Eight suction pads hold a stone slab under a steel frame, and this part hangs each pad on a 50 mm square tube. 4,000 a year.

Zero is the back of the pad's disc, 182 mm across. The disc has six M8 threads at a radius of 78 mm, at 45, 90, 135, 225, 270 and 315 degrees from the tube's direction, and an 8 mm air hole 55 mm to the side of the tube. An R1/8 cock connects there, and a 14 x 2 O-ring seals your joint with the disc. The disc's back edge has a rebate, 170 mm inside, filled with rubber that you must cover.

When the pad hangs free, the tube's near face is at 21 mm. A 10 mm bolt crosses the tube's middle, and the pad must be able to move 10 mm toward the tube. Two springs, 20 mm in diameter, press between tube and disc.

The slab pulls the pad away from the tube, or sideways, with up to 0.7 kN, and tests use twice that. Yard use, wet and dusty.

At 4,000 a year a die pays for itself, and a casting gives cheeks, ribs and bosses in one piece. I use A380 with 1 degree of draft.

A 7 mm floor, 180 mm across, covers the rubber in the rebate. Two arched cheeks stand 51 mm apart at their foot and straddle the tube with 0.5 mm to spare on each side. The bolt runs in slots of 20 x 10.5 mm, which give the 10 mm of travel; the die needs a slide for each. At the bolt a cheek is still about 5.6 mm thick, so 0.35 kN per cheek presses with 6 MPa.

Ribs at 26 mm each side of the middle brace the cheeks against side load. The springs stand in 22 mm holes through the floor, 55 mm each way along the tube, and rest on the disc. Bosses 11 mm high take the six screws and the air port. Only the port's G1/8 thread is machined.

CAD program (FreeCAD, mm):

```python
"""Pad bracket."""

import math
import FreeCAD as App
import Part
from FreeCAD import Vector

G8 = 9.73
CLEAR = {3: 3.2, 4: 4.5, 5: 5.5, 6: 6.6, 8: 9, 10: 11}
TUBE = 50
PAD_BOLT_HOLE = 10.5
BRACKET_D = 180
BRACKET_T = 7
PAD_Y, PAD_TRAVEL = 71, 10  # height of the tube's far face when the pad hangs free, and the pad's travel toward the tube
PAD_BOLT_Z = PAD_Y - TUBE / 2
PAD_SCREW_R, PAD_SCREW_ANGLES, PAD_BOSS_D, PAD_BOSS_H = 78, (45, 90, 135, 225, 270, 315), 17, 11
PAD_SCREWS = [(PAD_SCREW_R * math.cos(math.radians(a)), PAD_SCREW_R * math.sin(math.radians(a))) for a in PAD_SCREW_ANGLES]
CHEEK_IN, CHEEK_T, CHEEK_SPAN, CHEEK_TOP, DRAFT = 25.5, 7, 160, 60, 1
RIB_X, RIB_T, RIB_REACH, RIB_TOP = 26, 6, 50, 50
GATE_LAND, CAST_FILLET = (50, 3), 1.5
PAD_PORT = (0, 55)
PORT_BOSS_D = 20
PORT_RECESS = (18, 1.6)
PAD_SPRING_X = 55
PAD_SPRING_POCKET = 22


def pad_bolt_slot():
    y, r = -BRACKET_D / 2, PAD_BOLT_HOLE / 2
    middle = PAD_BOLT_Z - PAD_TRAVEL / 2
    half = (PAD_TRAVEL + 10) / 2
    low, high = middle - half + r, middle + half - r
    slot = Part.Wire([
        Part.LineSegment(Vector(r, y, low), Vector(r, y, high)).toShape(),
        Part.Arc(Vector(r, y, high), Vector(0, y, high + r), Vector(-r, y, high)).toShape(),
        Part.LineSegment(Vector(-r, y, high), Vector(-r, y, low)).toShape(),
        Part.Arc(Vector(-r, y, low), Vector(0, y, low - r), Vector(r, y, low)).toShape(),
    ])
    return Part.Face(slot).extrude(Vector(0, BRACKET_D, 0))


port = True
slots = True

lean = (CHEEK_TOP - BRACKET_T) * math.tan(math.radians(DRAFT))
y = -BRACKET_D / 2
left, top, right = Vector(-CHEEK_SPAN / 2, y, BRACKET_T), Vector(0, y, CHEEK_TOP), Vector(CHEEK_SPAN / 2, y, BRACKET_T)
arch = Part.Face(Part.Wire([Part.Arc(left, top, right).toShape(), Part.LineSegment(right, left).toShape()]))
arch = arch.extrude(Vector(0, BRACKET_D, 0))

cheeks = []
for side in (-1, 1):
    points = [(CHEEK_IN, BRACKET_T), (CHEEK_IN + CHEEK_T, BRACKET_T), (CHEEK_IN + CHEEK_T - lean, CHEEK_TOP + 1), (CHEEK_IN + lean, CHEEK_TOP + 1)]
    profile = Part.makePolygon([Vector(-CHEEK_SPAN, side * y, z) for y, z in points + points[:1]])
    cheeks.append(arch.common(Part.Face(profile).extrude(Vector(2 * CHEEK_SPAN, 0, 0))))

root = CHEEK_IN + CHEEK_T / 2
ribs = []
for x, side in [(x, side) for x in (-RIB_X, RIB_X) for side in (-1, 1)]:
    sections = []
    for z, t, reach in ((BRACKET_T, RIB_T, RIB_REACH), (RIB_TOP, RIB_T - 2, CHEEK_IN + CHEEK_T + 1)):
        corners = [(x - t / 2, side * root), (x + t / 2, side * root), (x + t / 2, side * reach), (x - t / 2, side * reach)]
        sections.append(Part.makePolygon([Vector(px, py, z) for px, py in corners + corners[:1]]))
    ribs.append(Part.makeLoft(sections, True))

bracket = Part.makeCone(BRACKET_D / 2, BRACKET_D / 2 - 0.4, BRACKET_T)
bracket = bracket.multiFuse(cheeks + ribs).removeSplitter()
bracket = bracket.makeFillet(CAST_FILLET, [e for e in bracket.Edges if abs(e.CenterOfMass.z - BRACKET_T) < 0.01 and not isinstance(e.Curve, Part.Circle) and e.Length > 10])

bracket = bracket.fuse(Part.makeBox(BRACKET_D / 2, *GATE_LAND, Vector(0, -GATE_LAND[0] / 2, 0))).removeSplitter()
bosses = [Part.makeCone(PAD_BOSS_D / 2 + 0.4, PAD_BOSS_D / 2, PAD_BOSS_H - BRACKET_T, Vector(x, y, BRACKET_T)) for x, y in PAD_SCREWS]
bosses.append(Part.makeCone(PORT_BOSS_D / 2 + 0.4, PORT_BOSS_D / 2, PAD_BOSS_H - BRACKET_T, Vector(*PAD_PORT, BRACKET_T)))
bracket = bracket.multiFuse(bosses).removeSplitter()

for x, y in PAD_SCREWS:
    bracket = bracket.cut(Part.makeCone(CLEAR[8] / 2, CLEAR[8] / 2 + 0.3, PAD_BOSS_H, Vector(x, y, 0)))
for x in (-PAD_SPRING_X, PAD_SPRING_X):
    bracket = bracket.cut(Part.makeCone(PAD_SPRING_POCKET / 2, PAD_SPRING_POCKET / 2 + 0.3, BRACKET_T, Vector(x, 0, 0)))
bracket = bracket.cut(Part.makeCone(PORT_RECESS[0] / 2 + 0.1, PORT_RECESS[0] / 2, PORT_RECESS[1], Vector(*PAD_PORT, 0)))  # for an O-ring 14 x 2
if port:
    bracket = bracket.cut(Part.makeCylinder(G8 / 2, PAD_BOSS_H, Vector(*PAD_PORT, 0)))
if slots:
    bracket = bracket.cut(pad_bolt_slot())

result = bracket
Part.show(result)
```
